Each inner wing of a foam drone has an equipment bay, and the left and right bays mirror each other. The part wanted is the bay's floor. It also anchors the screw that holds the outer wing on.

Datum: the bay's centre, x forward, y outboard.

- Pocket in the foam: 146 x 76 mm, 8.5 mm corner radius, 3 mm deep. Under it the foam is hollow from x = -43 to 67 and y = -32 to 32: two cells with a 3 mm web between them.
- Wing screw: M4 at (-59, 25), in a nut with a 5.5 mm barrel. A 22 mm round pad is glued underneath there.
- Left bay: satellite receiver 44 x 44 mm at (43, -5); control receiver 14 x 28 at (-13, -14); airspeed sensor 24 x 16 at (41, 28).
- Right bay: video radio 62 x 50 at (28, -11), 95 g; fan 7 x 25 at (69, -11).
- Both bays: a wing connector, 28 x 5 mm, at (-4, 26).
- Units are taped down. Launch is at 5 g.
- Someone may lift the aircraft by one wing: 56 N at the screw.

Eighty a year, as light as they can be.

Foam can't hold a screw or a strip of tape that gets changed, so the bay needs a hard, light floor. Plywood 3 mm thick fills the pocket's depth, glues to the foam round the two cells and spans them. I laser-cut it at 145 x 75 mm, half a millimetre clear all round, with the pocket's own corner radius.

One shape serves both sides, because the right one is simply turned over. So the windows must suit both sets of equipment. Three of them take out over a third of the wood. Between two of them stays a strip 23 mm wide for the control receiver. The larger units bridge the openings and stick to the rims.

The wing screw's nut passes a 5.9 mm hole. The nearest window stays 15 mm from its centre, so the whole 22 mm pad lands on solid wood and spreads the pull.

CAD program (OpenSCAD, mm):

```openscad
// Wing bay floor, as it lies in the left bay. The bay's centre is at x = -165, y = 0.

$fn = 96;

PLY = 3;
PLAY = 0.2;
LOCK_X = -224;
LOCK_Y = 175;
BAY_LID_Y = 150;
CUTTER_R = 8.5;
WING_BAY_X = [-238, -92];
WING_BAY_Y = [112, 188];
FLOOR_WINDOWS = [[-125, 0, 34, 50], [-209, -10, 40, 40], [-157, -6, 18, 44]];  // in the wing bays: x, y, long, wide
T_NUT_D = 5.5;

module rounded_rectangle(long, wide, r) {
    offset(r = r)
        square([long - 2 * r, wide - 2 * r], center = true);
}

module floor_plate() {
    linear_extrude(height = PLY)
        difference() {
            translate([(WING_BAY_X[0] + WING_BAY_X[1]) / 2, 0])
                rounded_rectangle(WING_BAY_X[1] - WING_BAY_X[0] - 1, WING_BAY_Y[1] - WING_BAY_Y[0] - 1, CUTTER_R);
            translate([LOCK_X, LOCK_Y - BAY_LID_Y])
                circle(r = T_NUT_D / 2 + PLAY);
            for (w = FLOOR_WINDOWS)
                translate([w[0], w[1]])
                    rounded_rectangle(w[2], w[3], 6);
        }
}

floor_plate();
```
